This is the soft end of a robot finger, which picks up anything from paper to small bottles. Measure from the finger's pivot, up along the finger and inward toward the other one, whose pivot is 61 mm away.

The polypropylene end segment is 20 mm wide and starts 51.5 mm up. Its inner face slopes from 3.7 mm inward there to 1.1 mm at 73 mm up. Three slots, 3.2 mm wide and 5.4 mm apart, are sunk in that face from 54 to 71 mm up. Above the segment a tongue 15 mm wide and up to 3 mm thick stands on to 89 mm; its front is about 1.2 mm inward.

The two fingertips must meet when both fingers have turned in by about 17°, and pinch with 10 N. Pulling at the tip must not tear the pad off. 1,200 a year, two to a gripper.

Pinching loads the very end of the finger, so the pad has to be soft outside and held from within. I mould it in TPE straight onto the polypropylene. The melt bonds to the face, fills the three slots as keys, and closes round the tongue with 2.5 mm at each side.

The pad ends 93 mm above the pivot, 4 mm beyond the tongue, so only elastomer touches the work. Its front edge there is 3.3 mm inward. Turned by 17° it comes 93 × 0.292 + 3.3 × 0.956 = 30.3 mm across, against 30.5 to the middle, and the last of the closing travel squeezes the tips together. That edge is a small lip standing 1 mm proud of a groove, so it meets thin objects first.

Below it the face is nearly flat, with 13 cross ribs 0.6 mm high. The fingertip's corners are rounded by 4 mm.

The model, in CadQuery:

```python
"""Tip pad. x runs outward from the middle between the two fingers, y across the finger and z up along it; the finger's pivot lies at x = 30.5, z = 70."""

import math
import cadquery as cq

DRAFT = 0.75
SLOPE = math.tan(math.radians(DRAFT))
FINGER_W = 20
DISTAL = ((26.8, 121.5), (29.4, 143), (31.3, 149), (32.8, 150.3), (34.2, 149), (39, 124), (38, 121.5))
TANG, TANG_W = ((30.6, 143), (29.2, 150), (29.3, 159), (30.9, 159), (32.2, 150), (33.5, 143)), 15  # it stiffens the tip's pad from inside
KEYS_Y, KEY_W, KEY_Z, KEY_X = (-5.4, 0, 5.4), 3.2, (124, 141), (36.4, 33.2)  # slots that key the tip's pad
DISTAL_PAD = ((24, 122.5), (26.3, 146), (27.3, 157))
FINGERTIP, TIP_CORNER = ((28.2, 159), (27.2, 160.5), (27.2, 163), (31, 162.5), (33.2, 156.5)), 4
RIB_PITCH, RIB_H = 2.4, 0.6


def inset(points, by):
    """A clockwise polygon with every side moved inward."""
    corners = [cq.Vector(*p) for p in points]
    normals = [cq.Vector(b.y - a.y, a.x - b.x).normalized() for a, b in zip(corners, corners[1:] + corners[:1])]
    return [p + (normals[k - 1] + normals[k]) * (by / (1 + normals[k - 1].dot(normals[k]))) for k, p in enumerate(corners)]


def across(points, width, radius=0, corners=()):
    """An outline in x and z, with some corners rounded, raised with draft to both sides of its parting plane."""
    sections = []
    for y in (-width / 2, 0, width / 2):
        lean = abs(y) * SLOPE
        outline = [p + cq.Vector(0, 0, y) for p in inset(points, lean)]
        face = cq.Face.makeFromWires(cq.Wire.makePolygon(outline, close=True))
        if corners:
            rounded = [min(face.Vertices(), key=lambda v: (v.Center() - outline[k]).Length) for k in corners]
            face = face.fillet2D(radius - lean, rounded)
        sections.append(face.outerWire())
    return cq.Workplane(obj=cq.Solid.makeLoft(sections, True)).rotate((0, 0, 0), (1, 0, 0), 90)


def pad_keys():
    (low, high), (deep, shallow) = KEY_Z, KEY_X
    side = [(20, low - 0.2), (deep, low), (shallow, high), (20, high + 0.2)]
    plan = cq.Workplane("XY", origin=(0, 0, 100))
    for y in KEYS_Y:
        y0, y1 = y - KEY_W / 2, y + KEY_W / 2
        plan = plan.polyline([(20, y0 - 0.2), (deep, y0), (deep, y1), (20, y1 + 0.2)]).close()
    return cq.Workplane("XZ").polyline(side).close().extrude(FINGER_W / 2, both=True).intersect(plan.extrude(60))


def ribbed(face):
    """A gripping face with its cross ribs."""
    arc = cq.Edge.makeThreePointArc(*(cq.Vector(*p) for p in face))
    length = arc.Length()
    count, points = int(length / RIB_PITCH) - 1, []
    for k in range(count):
        for along, out in ((-0.3, 0), (-0.15, RIB_H), (0.15, RIB_H), (0.3, 0)):
            spot = arc.positionAt(0.5 + (k + along - (count - 1) / 2) * RIB_PITCH / length)
            points.append((spot.x + RIB_H / 2 - out, spot.y))
    return [face[0], *points, face[-1]]


# the end of the finger, which the pad encloses
finger = across(DISTAL, FINGER_W, 1.4, (2, 3, 4, 5)).union(across(TANG, TANG_W)).cut(pad_keys())

# the pad's outline as seen along x, with rounded corners at the tip
front = (
    cq.Workplane("YZ")
    .center(0, FINGERTIP[2][1] + 0.1 - 3 * FINGER_W / 2)
    .rect(FINGER_W + 0.1, 3 * FINGER_W)
    .extrude(50)
    .edges("|X")
    .fillet(TIP_CORNER)
)

result = (
    across([*ribbed(DISTAL_PAD), *FINGERTIP, (34.3, 148), (37.5, DISTAL_PAD[0][1])], FINGER_W, 1.4, (-3, -4))
    .intersect(front)
    .cut(finger)
)
```
